- The thumb draws this piece back to lock the handles of safety wire pliers. A spring returns it when the lock is unloaded.
- Datum: axis of the 12 mm tube it runs on; lengths from the pliers' pivot.
- Thumb area: on the tube, between 60 and 115 mm.
- Latch box: 146 to 181 mm, 7 mm wide inside, with its roof 13.2 mm above the axis.
- Stop tab from the roof, punched in once the slide is in place: 2 mm wide, 150.6 to 151.8 mm, down to 11.8 mm above the axis.
- Return spring: 5 mm outside, axis 8.7 mm up, rear end fixed at 157.4 mm, 12.9 mm long at rest.
- Hook lip: 1.5 mm thick, tip at 159.5 mm, neck from 163.2 mm, catching face raked 12°. It must be clear at rest and covered after 4 mm of travel.
- The lip pulls up with about 120 N, which must not push the slide out.
- Oily, gloved hands. 8,000 a year.

Thumb grip, spring seat and latch are strung along 88 mm, so a single strip of 1 mm stainless 304 makes all three. It is stamped, tumbled to take the edges off, and polished; it needs no coating that the thumb would wear away.

The front curls 117° round each side of the tube, more than half a turn in all, so it cannot lift off. It has 0.15 mm of radial play. Twelve 4 mm holes give an oily glove some hold.

A 4.6 mm strip runs back to a crank, whose rear face takes the spring. The strip then continues under the roof as a 6 mm latch plate. Its window is 2.4 mm wide and 5.3 mm long; the tab inside it stops the slide at rest and after 4 mm.

At rest the plate ends 1.3 mm short of the lip. Drawn, it covers 2.7 mm. Its last 2.7 mm is kinked 8° downward, behind the tip of the raked lip, so the pull holds the slide in.

CAD program (FreeCAD, mm):

```python
"""Lock slide at rest. x = 0 is its front edge, 70.5 mm behind the pivot; y is up from the tube's axis."""

import FreeCAD as App
import Part
from FreeCAD import Vector
from math import acos, atan, cos, degrees, radians, sin

TUBE_D = 12
BRACKET_T = 1.2
BRACKET_R = 0.6
BOX_Y = 14.4
TAB_X = 150
TAB_W = 2
SLIDE_T, SLIDE_R, SLIDE_PLAY, LOCK_TRAVEL = 1, 1, 0.15, 4
SADDLE_X, FLAP_L, SADDLE_L, FLAP_R, WRAP, FLAP_LIP = 70.5, 24, 35.5, 2.5, 117, 2.6
GRIP_D, GRIP_PITCH, GRIP_COUNT, GRIP_ROWS = 4, 7.5, 3, [(4.8, 100), (8.6, 64)]  # first hole of a row, its angle from the strip
STRIP_W, STEP_X = 4.6, 143.5
PLATE_W, PLATE_END, PLATE_PLAY, WINDOW_W = 6, 158.2, 0.3, 2.4  # latch plate, with a window for the stop tab
KINK = 8
KINK_L = 2.7
SADDLE_R = TUBE_D / 2 + SLIDE_PLAY
PLATE_Y = BOX_Y - BRACKET_T - PLATE_PLAY  # outer face of the latch plate
FLAP_ANGLE = WRAP + degrees(atan(FLAP_LIP / (SADDLE_R + SLIDE_T / 2)))
TAPER_ANGLE = FLAP_ANGLE - degrees(atan(STRIP_W / (2 * SADDLE_R + SLIDE_T)))  # spanned by a flap's slanted rear edge
FLARE_X = STEP_X - SADDLE_X - 2 * PLATE_W  # the strip widens to the plate from here


def folded(axes, start, heading, runs, t):
    """Section of a bent sheet along its middle line. A run is a flat's length or a bend: (angle to the left, inside radius)."""
    x, y = start
    stations = [(x, y, radians(heading))]  # start, middle and end of each run
    for run in runs:
        for _ in range(2):
            x, y, way = stations[-1]
            if isinstance(run, tuple):
                quarter = radians(run[0]) / 4
                chord = 2 * (run[1] + t / 2) * sin(abs(quarter))
            else:
                quarter, chord = 0, run / 2
            way += quarter
            stations.append((x + chord * cos(way), y + chord * sin(way), way + quarter))
    u, v = axes
    left = [u * (x - t / 2 * sin(way)) + v * (y + t / 2 * cos(way)) for x, y, way in stations]
    right = [u * (x + t / 2 * sin(way)) + v * (y - t / 2 * cos(way)) for x, y, way in stations]

    edges = [Part.LineSegment(left[0], right[0]).toShape(), Part.LineSegment(left[-1], right[-1]).toShape()]
    for points in (left, right):
        for i, run in enumerate(runs):
            first, mid, last = points[2 * i : 2 * i + 3]
            if isinstance(run, tuple):
                edges.append(Part.Arc(first, mid, last).toShape())
            else:
                edges.append(Part.LineSegment(first, last).toShape())
    return Part.Face(Part.Wire(Part.sortEdges(edges)[0]))


def saddle_runs():
    """One flap, from the middle of the strip round the tube."""
    turn = 2 * degrees(atan(STRIP_W / 2 / (SADDLE_R - SLIDE_R)))
    return [STRIP_W / 2, (turn, SLIDE_R), STRIP_W / 2, (WRAP - turn, SADDLE_R), FLAP_LIP]


def strip_runs():
    """From the saddle's front along the tube, up the step, and on as the latch plate."""
    t, r, kink = SLIDE_T, SLIDE_R, radians(KINK) * (SLIDE_R + SLIDE_T)
    return [STEP_X - SADDLE_X - r, (90, r), PLATE_Y - SADDLE_R - 2 * (t + r), (-90, r), PLATE_END - STEP_X - t - r - KINK_L - kink, (-KINK, r), KINK_L]


def latch_window():
    """Its front meets the stop tab's bend when the slide is drawn; its back rests on the tab."""
    front = TAB_X + BRACKET_R * sin(acos(1 - PLATE_PLAY / BRACKET_R)) - LOCK_TRAVEL
    return front - SADDLE_X, TAB_X + BRACKET_R + BRACKET_T - SADDLE_X


t, middle, end = SLIDE_T, SADDLE_R + SLIDE_T / 2, PLATE_END - SADDLE_X
X, Y, Z = Vector(1, 0, 0), Vector(0, 1, 0), Vector(0, 0, 1)

flap = folded((Y, Z), (middle, 0), 90, saddle_runs(), t).extrude(X * SADDLE_L)
front_edges = [e for e in flap.Edges if e.BoundBox.XMax < 0.01]
flap = flap.makeFillet(FLAP_R, [min(front_edges, key=lambda e: e.CenterOfMass.y)])
taper = []
for k in range(7):
    x = FLAP_L + (SADDLE_L - FLAP_L) * k / 6
    corners = [(4, 0), (12, 0), (12, 12), (-12, 12), (-4, 0.5), (4, 0)]
    wire = Part.makePolygon([Vector(x, y, z) for y, z in corners])
    taper.append(wire.rotated(Vector(), X, FLAP_ANGLE - TAPER_ANGLE * k / 6))
flap = flap.cut(Part.makeLoft(taper, True, False, False, 8))
for first, angle in GRIP_ROWS:
    way = Vector(0, cos(radians(angle)), sin(radians(angle)))
    for k in range(GRIP_COUNT):
        flap = flap.cut(Part.makeCylinder(GRIP_D / 2, 2 * middle, Vector(first + GRIP_PITCH * k, 0, 0), way))
flap = flap.fuse(flap.mirror(Vector(), Z))

side = [(0, STRIP_W / 2), (FLARE_X, STRIP_W / 2), (FLARE_X + PLATE_W, PLATE_W / 2), (end, PLATE_W / 2)]
points = [Vector(x, 0, z) for x, z in [(x, -z) for x, z in side] + side[::-1]]
outline = Part.Face(Part.makePolygon(points + points[:1])).extrude(Y * BOX_Y)
front, back = latch_window()
window = Part.makeBox(back - front, BOX_Y, WINDOW_W, Vector(front, 0, -WINDOW_W / 2))
window = window.makeFillet((WINDOW_W - TAB_W) / 2, [e for e in window.Edges if e.BoundBox.YLength > BOX_Y / 2])
slide = folded((X, Y), (0, middle), 0, strip_runs(), t).translated(Z * (-PLATE_W / 2)).extrude(Z * PLATE_W)
slide = slide.common(outline).cut(window).fuse(flap).removeSplitter()

result = slide
Part.show(result)
```
